This block joins a model helicopter's main shaft to its blade spindle and flybar seesaw. Datum: the seesaw's pivot, x forward, y along the pivot, z up.

- Main shaft: 5 mm, from below, ending at z = -5. It has a 2.05 mm cross hole along x at z = -9.5.
- Blade spindle: 3 mm, along y at z = 17. It floats in two O-rings a side (bore 3, section 2) and needs 0.5 mm of free play around it. The grips start at y = ±9, behind 1.5 mm spacers.
- Seesaw: 8.6 mm barrel with flats 8 mm apart, lying along x and rocking ±15° on two flanged bearings, 3 x 6 x 2.5 (flange 7.2 x 0.6). At x = ±7.5 it has a 4.4 mm stud, one to each side, that reaches 8.2 mm from its axis, so it goes in along x turned a quarter, with one stud up.
- Two 1.5 mm guide pins point down at y = ±4.2. The part sliding on them rises to z = -13.
- A hand button sits on top, held by an M2 screw.
- Loads: 0.8 N m about z and 30 N along z. The blades' pulls balance within the spindle.
- Outdoors; 15,000 a year.

Every axis here has to line up with the shaft, so I mill the block from solid 6061 and anodise it with the seats masked.

A window of 9 x 15 mm runs through along x for the seesaw. It leaves walls 1.9 mm thick. That equals the bearing's width less its flange, so each bearing ends flush inside. The seats are 5.99 mm for a press fit.

Below, a 5.02 mm bore takes 8 mm of shaft, and an M2 bolt crosses both. At 0.8 N m it carries 160 N per shear plane, about 89 MPa at its core.

Above, the spindle passes through a 4 mm hole. A seat of 6.5 mm, 4 mm deep, on each side holds two O-rings and squeezes their 7 mm outside by 0.25 mm all round.

The guide pins are glued into 1.55 mm holes, 4 mm deep. The foot stops at z = -13, where the sliding part's travel ends.

CAD program (CadQuery, mm):

```python
"""Head block."""

import cadquery as cq

SIDES = (1, -1)  # left, right
LEAD_IN = 0.3
SHAFT_D, SHAFT_LENGTH, SHAFT_Z, SHAFT_HOLE = 5, 116, 82, 4.5
GUIDE_Y = 4.2
GUIDE_HOLE = 1.55
GUIDE_DEPTH = 4
HEAD_Z, FLYBAR_Z, SPINDLE_Z, HEAD_R, HEAD_HALF = 190, 203, 220, 5.2, (4.5, 6.4, 7.5)
HEAD_SLOT = (9, 15, 2.5)  # width, height, and how far its middle is above the flybar

BOLT_HOLE = 2.05
DAMPER_BORE = (6.5, 4)
SEESAW_BEARING = (3, 6, 2.5)
SEESAW_SEAT = SEESAW_BEARING[1] - 0.01
HEAD_BOLT = SHAFT_Z + SHAFT_LENGTH - SHAFT_HOLE - FLYBAR_Z

spindle, foot = SPINDLE_Z - FLYBAR_Z, HEAD_Z - FLYBAR_Z
top = spindle + HEAD_R
HEAD_SIDE = [(HEAD_HALF[1], foot), (HEAD_HALF[1], 11.5), (HEAD_HALF[2], 11.5), (HEAD_HALF[2], top)]  # across, up
HEAD_END = [(HEAD_HALF[0], foot), (HEAD_HALF[0], 12), (HEAD_R, 14.8), (HEAD_R, top)]  # along the flybar, up


def mirrored(half):
    """A whole outline from its half at x > 0."""
    return [*half, *[(-x, y) for x, y in half[::-1]]]


def side_plane(k, y, z):
    """A plane that faces outward on one side of the head."""
    return cq.Workplane(cq.Plane(origin=(0, k * y, z), xDir=(1, 0, 0), normal=(0, k, 0)))


def drilled(start, d, depth):
    """A blind hole that ends in the drill's point."""
    return (
        cq.Workplane("XZ", origin=start)
        .polyline([(0, 0), (d / 2, 0), (d / 2, depth), (0, depth + 0.3 * d)])
        .close()
        .revolve(360, (0, 0, 0), (0, 1, 0))
    )


end_points = mirrored(HEAD_END)
end = cq.Sketch().polygon([*end_points, end_points[0]]).vertices("not <Y").fillet(4)
window = (
    cq.Workplane("XY", origin=(0, 0, HEAD_SLOT[2]))
    .box(16, HEAD_SLOT[0], HEAD_SLOT[1])
    .edges("|X")
    .fillet(2.2)
)

# origin on the seesaw's pivot
block = (
    cq.Workplane("YZ")
    .polyline(mirrored(HEAD_SIDE))
    .close()
    .extrude(8, both=True)
    .intersect(cq.Workplane("XZ").placeSketch(end).extrude(8, both=True))
    .cut(window)
    .copyWorkplane(side_plane(1, 8, spindle))
    .hole(4)
)
for k in SIDES:
    block = (
        block.copyWorkplane(side_plane(k, HEAD_HALF[2], spindle))
        .circle(DAMPER_BORE[0] / 2)
        .cutBlind(-DAMPER_BORE[1])
        .cut(drilled((0, k * GUIDE_Y, foot), GUIDE_HOLE, GUIDE_DEPTH))
        .copyWorkplane(side_plane(k, HEAD_HALF[1], 0))
        .cskHole(SEESAW_SEAT, SEESAW_SEAT + 2 * LEAD_IN, 90, depth=HEAD_HALF[1])
    )

result = (
    block.copyWorkplane(cq.Workplane("XY", origin=(0, 0, foot)))
    .circle((SHAFT_D + 0.02) / 2)
    .cutBlind(-foot)
    .copyWorkplane(cq.Workplane("YZ", origin=(8, 0, HEAD_BOLT)))
    .hole(BOLT_HOLE)
    .copyWorkplane(cq.Workplane("XY", origin=(0, 0, top)))
    .hole(2, depth=HEAD_R)
)
```
